- Raises a motherboard over the floor of a rack case.
- Datum: middle of the case's lower front edge; x right, y back, z up; mm.
- Floor: flat, top at z 1.2. Nothing may stand out below it.
- Boards: ATX and SSI-EEB hole patterns. The first hole is at x -176, y 567.3; the patterns reach 281.94 to the right and 312.42 forward.
- Board's underside: z 15.95, on M3 standoffs 6.35 high whose male threads are 4 long. Builders move standoffs to suit their board.
- Room: the left side wall is at x -213.8, a card panel at y 579.5. From x 123.5 a power supply hangs over the floor at z 5.5.
- Load: 60 N of board, cooler and cards.
- The board is earthed through its standoffs.
- Yearly need: 3,000.

Standoffs of 6.35 put the top at z 9.6. That leaves 7.2 between sheet and floor, so the threads, which come 2.8 through, end well clear.

I fold a shallow pan from 1.2 galvanised sheet, left bare for the earth. Its left and right sides slope down at 45 degrees to feet 11.5 wide, with three rivet holes each. The right foot runs under the supply but is only 1.2 thick. Front and back have straight lips that reach the floor, so the top is held along all four edges. As such a plate, 297 x 334, it sags about 0.7 mm under 60 N spread evenly.

It has 24 tapped M3 collars: ten for the standoffs fitted at first, and fourteen for other boards. A collar makes 2.3 of thread where the sheet alone has 1.2. All of them point down, so the turret punches the sheet with its underside up.

The model, in FreeCAD:

```python
"""Board deck."""

from math import radians, tan
import FreeCAD as App
import Part
from FreeCAD import Vector

T, R = 1.2, 1.2                         # thickness and inside bend radius
BEND = T + R
COLLAR = {3: 1.1, 4: 1.3}               # height of a tapped collar
SINK_RIVET = (6, 3.3, 120)
SIDES = (-1, 1)
PANEL_Y = 579.5
HOLE_A = (-176, PANEL_Y - 12.2)
ATX_HOLES = [(0, 0), (124.46, 0), (281.94, 22.86)] + [(x, y) for y in (154.94, 227.33) for x in (0, 124.46, 281.94)]
EEB_HOLES = [(x, 312.42) for x in (0, 82, 124.46, 217, 281.94)] + [(x, 270) for x in (145, 181, 225, 263)]
SPARE_HOLES, EXTRA_STANDOFF = [(78.74, 0), (78.74, 154.94), (58.42, 154.94), (124.46, 250), (281.94, 250)], (245, 290)
DECK_Z, DECK_X, DECK_Y, DECK_FOOT = 9.6, (-184, 113), (242, PANEL_Y - 3), 11.5
DECK_SLOPE, DECK_RIVET_Y = DECK_Z - 2 * T, (266, 409, 552)

DECK_RIVETS = [(x + s * (DECK_SLOPE + DECK_FOOT / 2), y) for s, x in zip(SIDES, DECK_X) for y in DECK_RIVET_Y]
DECK_TAPS = [(HOLE_A[0] + x, HOLE_A[1] - y) for x, y in ATX_HOLES + [EXTRA_STANDOFF] + EEB_HOLES + SPARE_HOLES]

(left, right), (front, back) = DECK_X, DECK_Y
miter = T / 2 * tan(radians(45 / 2))    # shift of a sharp 45 degree corner from the middle of the sheet to its faces


def round_bends(body, direction, heights, radius):
    """Fillet the edges along a direction at the given heights, except at the ends of the feet."""
    edges = []
    for edge in body.Edges:
        center = edge.CenterOfMass
        along = abs(edge.tangentAt(edge.FirstParameter).dot(direction)) > 0.99
        level = any(abs(center.z - z) < 0.01 for z in heights)
        inner = left - DECK_SLOPE - DECK_FOOT / 2 < center.x < right + DECK_SLOPE + DECK_FOOT / 2
        if along and level and inner:
            edges.append(edge)
    return body.makeFillet(radius, edges)


def tapped_collars(body, places, d):
    bottom = DECK_Z - T - COLLAR[d]
    collars = [Part.makeCylinder((d + T) / 2, COLLAR[d], Vector(x, y, bottom)) for x, y in places]
    bores = [Part.makeCylinder(d / 2, COLLAR[d] + T, Vector(x, y, bottom)) for x, y in places]
    return body.multiFuse(collars).cut(bores)


# Top with sloping sides and feet
profile = [
    (left - DECK_SLOPE - DECK_FOOT, 2 * T),
    (left - DECK_SLOPE - miter, 2 * T),
    (left - miter, DECK_Z),
    (right + miter, DECK_Z),
    (right + DECK_SLOPE + miter, 2 * T),
    (right + DECK_SLOPE + DECK_FOOT, 2 * T),
    (right + DECK_SLOPE + DECK_FOOT, T),
    (right + DECK_SLOPE - miter, T),
    (right - miter, DECK_Z - T),
    (left + miter, DECK_Z - T),
    (left - DECK_SLOPE + miter, T),
    (left - DECK_SLOPE - DECK_FOOT, T),
]
points = [Vector(x, front + BEND + T, z) for x, z in profile]
hat = Part.Face(Part.makePolygon(points + points[:1])).extrude(Vector(0, back - front - 2 * (BEND + T), 0))
hat = round_bends(hat, Vector(0, 1, 0), (2 * T, DECK_Z - T), R)
hat = round_bends(hat, Vector(0, 1, 0), (T, DECK_Z), BEND)

# Top with front and back flanges
width = right - left - 2 * T
flanges = Part.makeBox(width, back - front, DECK_Z - T, Vector(left + T, front, T))
flanges = round_bends(flanges, Vector(1, 0, 0), (DECK_Z,), BEND)
inside = Part.makeBox(width, back - front - 2 * T, DECK_Z - 2 * T, Vector(left + T, front + T, T))
inside = round_bends(inside, Vector(1, 0, 0), (DECK_Z - T,), R)

deck = hat.fuse(flanges.cut(inside)).removeSplitter()

rivet_holes = [Part.makeCylinder(SINK_RIVET[1] / 2, T, Vector(x, y, T)) for x, y in DECK_RIVETS]
deck = deck.cut(rivet_holes)
deck = tapped_collars(deck, DECK_TAPS, 3)

result = deck.removeSplitter()
Part.show(result)
```
